- Joins a camera cage to its tilt axis, one on each side. The cage must slide up and down in it for balance, then hold.
- Datum: the tilt axis where it meets a turning flange, z 0, with z toward the camera.
- Flange: pilot 17.95 mm across and 1.5 high; two M4 threads at x ±15, at least 5 mm deep.
- Cage upright: 15 mm tube along x, its centre at y −15, z 10.
- On one side, two 2.5 mm leads pass along the tilt axis.
- The camera's side begins at z 29; screw heads must fit too.
- Half of a 7.3 kg camera and its cage, about 40 N, with drive torque up to 1.7 N m.
- Outdoor use; 100 a year.

The tube must slide and then grip, so I use a split clamp, milled from 6061-T6 flat bar. The bore is reamed from the side and the slit cut last, so the bore stays round while it is made.

The block is 20 mm thick, which puts the tube in its middle and leaves 9 mm to the camera for screw heads. It is 40 mm long along the tube. The drive's 1.7 N m over that length is only about 43 N at the ends, so the tube can't rock. One M4 screw, 13 mm from the tube's centre, closes the 1.5 mm slit.

Two 4.5 mm holes take the flange's screws through the full thickness, and an 18 mm bore 1.7 mm deep centres the block on the pilot. A 9 mm hole on the axis passes the leads and still leaves 3 mm to the tube's bore.

The part in build123d (millimetres):

```python
"""Tilt clamp. Bolts to a flange (z = 0) and clamps an upright, which slides in it for balance."""

import math
from build123d import *

CLEAR = {2: 2.4, 3: 3.4, 4: 4.5, 8: 8.5}
EDGE_BREAK = 0.5
SLIT = 1.5
FLANGE_PCD = 30
PILOT_D = 18
PILOT_H = 1.5
ROD_D = 15
CAGE_Y = -15
CLAMP = 20
CLAMP_EAR = 13
LEAD_HOLE_D = 9
DOWN = (Align.CENTER, Align.CENTER, Align.MAX)
FLIP = Rot(180, 0, 0)


def polar(radius, angle):
    return radius * math.cos(math.radians(angle)), radius * math.sin(math.radians(angle))


def ring(diameter, count=4, start=45):
    return [polar(diameter / 2, start + 360 * k / count) for k in range(count)]


def rounded(corners):
    """A face from (x, y, radius) corners."""
    points, spans = [Vector(x, y) for x, y, _ in corners], []
    for k, here in enumerate(points):
        back, ahead = (points[k - 1] - here).normalized(), (points[(k + 1) % len(points)] - here).normalized()
        radius, half = corners[k][2], math.radians(back.get_angle(ahead)) / 2
        run = radius / math.tan(half)
        spans.append((here + back * run, here + (back + ahead).normalized() * (radius / math.sin(half) - radius), here + ahead * run))
    edges = []
    for (start, middle, end), following in zip(spans, spans[1:] + spans[:1]):
        if (end - start).length > 1e-6:
            edges.append(Edge.make_three_point_arc(start, middle, end))
        edges.append(Edge.make_line(end, following[0]))
    face = Face(Wire(edges))
    return face if face.normal_at().Z > 0 else -face


def oblong(x0, x1, y0, y1, radius=4):
    return rounded([(x0, y0, radius), (x1, y0, radius), (x1, y1, radius), (x0, y1, radius)])


def holes(plane, points, diameter, depth):
    """Holes into the piece being built, from a plane whose normal points out of it."""
    with Locations(plane), Locations(*points):
        Cylinder(diameter / 2, depth, align=DOWN, mode=Mode.SUBTRACT)


def bores(plane, points, diameter, depth, ends=1):
    """Holes that take a fit, with a lead-in at the mouth or at both ends."""
    holes(plane, points, diameter, depth)
    with Locations(plane), Locations(*points), Locations(*[Location(), Pos(0, 0, -depth) * FLIP][:ends]):
        Cone(diameter / 2, diameter / 2 + EDGE_BREAK, EDGE_BREAK, align=DOWN, mode=Mode.SUBTRACT)


def level(z, up=1):
    return Plane((0, 0, z), (1, 0, 0), (0, 0, up))


def clamp_screw_hole(plane, jaw, length, d):
    """Clear through the first jaw, tapped in the second."""
    holes(plane, [(0, 0)], CLEAR[d], jaw)
    holes(plane, [(0, 0)], d, length)


front = CAGE_Y - CLAMP
with BuildPart() as clamp:
    with BuildSketch():
        add(oblong(-CLAMP, CLAMP, front, 12, 5))
    extrude(amount=CLAMP)
    bores(Plane((CLAMP, CAGE_Y, CLAMP / 2), z_dir=(1, 0, 0)), [(0, 0)], ROD_D, 2 * CLAMP, 2)
    with Locations((0, (front + CAGE_Y) / 2, CLAMP / 2)):
        Box(2 * CLAMP, CLAMP, SLIT, mode=Mode.SUBTRACT)
    clamp_screw_hole(Plane((0, CAGE_Y - CLAMP_EAR, CLAMP)), CLAMP / 2, CLAMP, 4)
    holes(level(CLAMP), ring(FLANGE_PCD, 2, 0), CLEAR[4], CLAMP)
    holes(level(CLAMP), [(0, 0)], LEAD_HOLE_D, CLAMP)
    bores(level(0, -1), [(0, 0)], PILOT_D, PILOT_H + 0.2)

result = clamp.part
```
